Outdoors on top of a transformer bushing, this terminal connects a copper rod to a busbar that may come from any direction, decided on site. The rod stands 67 mm above the nut that closes the bushing, threaded M30 x 2 throughout; the busbar is 60 mm wide and bolts on flat and upright through two 14 mm holes, offset 26 mm both across and along, and the terminal may reach 200 mm above the nut. It carries 1000 A, and 25 kA for 2 s, takes a side pull of 1250 N at the busbar joint, and must lock without turning the rod; 3,000 a year.

To face any way, the terminal screws onto the rod, turns to its bearing and is then pinched. The body has about 60 mm of thread, split by a 3 mm slit that opens into a fork. Two M10 bolts cross the fork, clear in one ear and tapped in the other. At 25 N·m each pulls 12.5 kN, and that torque cannot turn the rod.

The pad is 60 x 60 x 10 mm, with its contact face 28 mm from the axis. Just above the body the section is thinnest, about 54 x 9.4 mm. That gives 2 A/mm², and the side pull, 39 mm higher, bends it at 62 MPa.

Brass is hot forged to this shape, with the body tapering 1.5° toward the ears. The contact face is milled, and the slit is sawn last so that drilling and tapping meet a stiff body.

The model, in FreeCAD:

```python
"""Flag terminal: z = 0 is its foot, about 5 mm above the closing nut, and the z axis is the rod's."""

import math

import FreeCAD as App
import Part
from FreeCAD import Vector


def slope(degrees):
    return math.tan(math.radians(degrees))


DRAFT = 3
ROD_D = 30
FLAG_H = 130
EDGE = 1.5
FLAG_DRAFT, FLAG_PARTING = 1.5, 20.5  # the body tapers toward the ears
PAD_W, PAD_FRONT, PAD_BACK, PAD_HOLE, PAD_PITCH = 60, 18, 28, 14, 26
PAD_FOOT, HEEL_Y = FLAG_H - PAD_W, 23
PAD_HOLES = [(s * PAD_PITCH / 2, PAD_FOOT + (PAD_W + s * PAD_PITCH) / 2) for s in (-1, 1)]
BODY_W, BODY_H, EARS_W, EAR_Y, EAR_ROUND = 45, 61, 38, -40, 15
FORK_W, FORK_Y, FORK_ROUND, SLIT = 17, -19.5, 6, 3
WAIST_FROM, WAIST_TO, WAIST_ROUND = -5, -15, 20
BOLT_D = 10
BOLT_HOLE = 11
BOLT_Y = -27
BOLT_HEIGHTS = (16.5, 44.5)
BOLT_SEAT, BOLT_SPOT_D = 18.3, 21  # spot faces in the drafted ear

XY = App.Rotation()
XZ = App.Rotation(Vector(1, 0, 0), 90)
YZ = App.Rotation(Vector(1, 1, 1), 120)


def outline(origin, rotation, *corners, inset=0):
    """A wire through the corners; a third number rounds that corner.

    The inset moves a convex outline inward, if all its corners are round.
    """
    points = [Vector(c[0], c[1], 0) for c in corners]
    bends = []
    for i, corner in enumerate(corners):
        point = points[i]
        if len(corner) < 3:
            bends.append([point])
            continue
        radius = corner[2]
        before = (points[i - 1] - point).normalize()
        after = (points[(i + 1) % len(points)] - point).normalize()
        inward = (before + after).normalize()
        half = before.getAngle(after) / 2
        center = point + inward * (radius / math.sin(half))
        bend = [point + before * (radius / math.tan(half)),
                center - inward * radius,
                point + after * (radius / math.tan(half))]
        bends.append([center + (p - center) * (1 - inset / radius) for p in bend])

    edges = []
    for i, bend in enumerate(bends):
        edges.append(Part.LineSegment(bends[i - 1][-1], bend[0]).toShape())
        if len(bend) == 3:
            edges.append(Part.Arc(*bend).toShape())
    wire = Part.Wire(edges)
    wire.Placement = App.Placement(origin, rotation)
    return wire


def mirrored(*corners):
    """The corners of the right half, followed by those of the left."""
    return [*corners, *[(-u, *rest) for u, *rest in reversed(corners)]]


def flag_forging(stock=1.2):
    def lean(y):
        return (FLAG_PARTING - y) * slope(FLAG_DRAFT)

    body, ear, fork = BODY_W / 2, EARS_W / 2, FORK_W / 2
    back = HEEL_Y + (PAD_BACK - HEEL_Y) * BODY_H / PAD_FOOT

    plate = mirrored((body - 3, BODY_H / 2 + 5, 3), (PAD_W / 2, PAD_FOOT, 10), (PAD_W / 2, FLAG_H, 3))
    sections = [outline(Vector(0, y, 0), XZ, *plate, inset=abs(y - FLAG_PARTING) * slope(DRAFT))
                for y in (PAD_FRONT, FLAG_PARTING, PAD_BACK + stock)]
    pad = Part.makeLoft(sections, True, True)
    ends = [e for e in pad.Edges
            if e.CenterOfMass.y < PAD_FRONT + 0.1 or e.CenterOfMass.y > PAD_BACK + stock - 0.1]
    pad = pad.makeFillet(EDGE, ends)

    plan = mirrored((fork, FORK_Y, FORK_ROUND), (fork + (FORK_Y - EAR_Y) * slope(DRAFT), EAR_Y - 1),
                    (ear + lean(WAIST_TO) - lean(EAR_Y - 1), EAR_Y - 1), (ear, WAIST_TO, WAIST_ROUND),
                    (body - lean(WAIST_FROM), WAIST_FROM, WAIST_ROUND), (body, FLAG_PARTING, WAIST_ROUND), (body - 0.5, PAD_BACK + 1))
    forging = Part.Face(outline(Vector(0, 0, -1), XY, *plan)).extrude(Vector(0, 0, BODY_H + 2))
    side = outline(Vector(0, 0, 0), YZ, (EAR_Y, lean(EAR_Y), EAR_ROUND), (HEEL_Y, 0, 2.5),
                   (back, BODY_H, 7), (EAR_Y, BODY_H - lean(EAR_Y), EAR_ROUND))
    forging = forging.common(Part.Face(side).translated(Vector(-BODY_W, 0, 0)).extrude(Vector(2 * BODY_W, 0, 0)))

    # round the outer edges of both cheeks
    cheeks = []
    for e in forging.Edges:
        middle = e.valueAt((e.FirstParameter + e.LastParameter) / 2)
        if abs(middle.x) > ear - 2 and side.distToShape(Part.Vertex(0, middle.y, middle.z))[0] < 0.01:
            cheeks.append(e)
    forging = forging.makeFillet(EDGE, cheeks)

    forging = forging.fuse(pad).removeSplitter()
    corner = Part.Vertex(0, PAD_FRONT, BODY_H)
    forging = forging.makeFillet(EDGE, [min(forging.Edges, key=lambda e: e.distToShape(corner)[0])])

    # the back falls away from the pad to the heel
    heel = outline(Vector(-PAD_W, 0, 0), YZ, (HEEL_Y, 0), (2 * PAD_BACK - HEEL_Y, 0), (2 * PAD_BACK - HEEL_Y, 2 * PAD_FOOT))
    return forging.cut(Part.Face(heel).extrude(Vector(2 * PAD_W, 0, 0))).removeSplitter()


flag = flag_forging()
flag = flag.cut(Part.makeBox(2 * PAD_W, PAD_BACK, 2 * FLAG_H, Vector(-PAD_W, PAD_BACK, -FLAG_H / 2)))
flag = flag.cut(Part.makeCylinder(ROD_D / 2, 2 * FLAG_H, Vector(0, 0, -FLAG_H)))
flag = flag.cut(Part.makeBox(SLIT, -EAR_Y, 2 * FLAG_H, Vector(-SLIT / 2, EAR_Y, -FLAG_H)))
for x, z in PAD_HOLES:
    flag = flag.cut(Part.makeCylinder(PAD_HOLE / 2, 2 * PAD_BACK, Vector(x, 0, z), Vector(0, 1, 0)))
for x, d in ((-BODY_W / 2, BOLT_D), (0, BOLT_HOLE), (BOLT_SEAT, BOLT_SPOT_D)):  # tapped ear, clear ear, spot face
    for h in BOLT_HEIGHTS:
        flag = flag.cut(Part.makeCylinder(d / 2, BODY_W / 2, Vector(x, BOLT_Y, h), Vector(1, 0, 0)))

result = flag
Part.show(result)
```
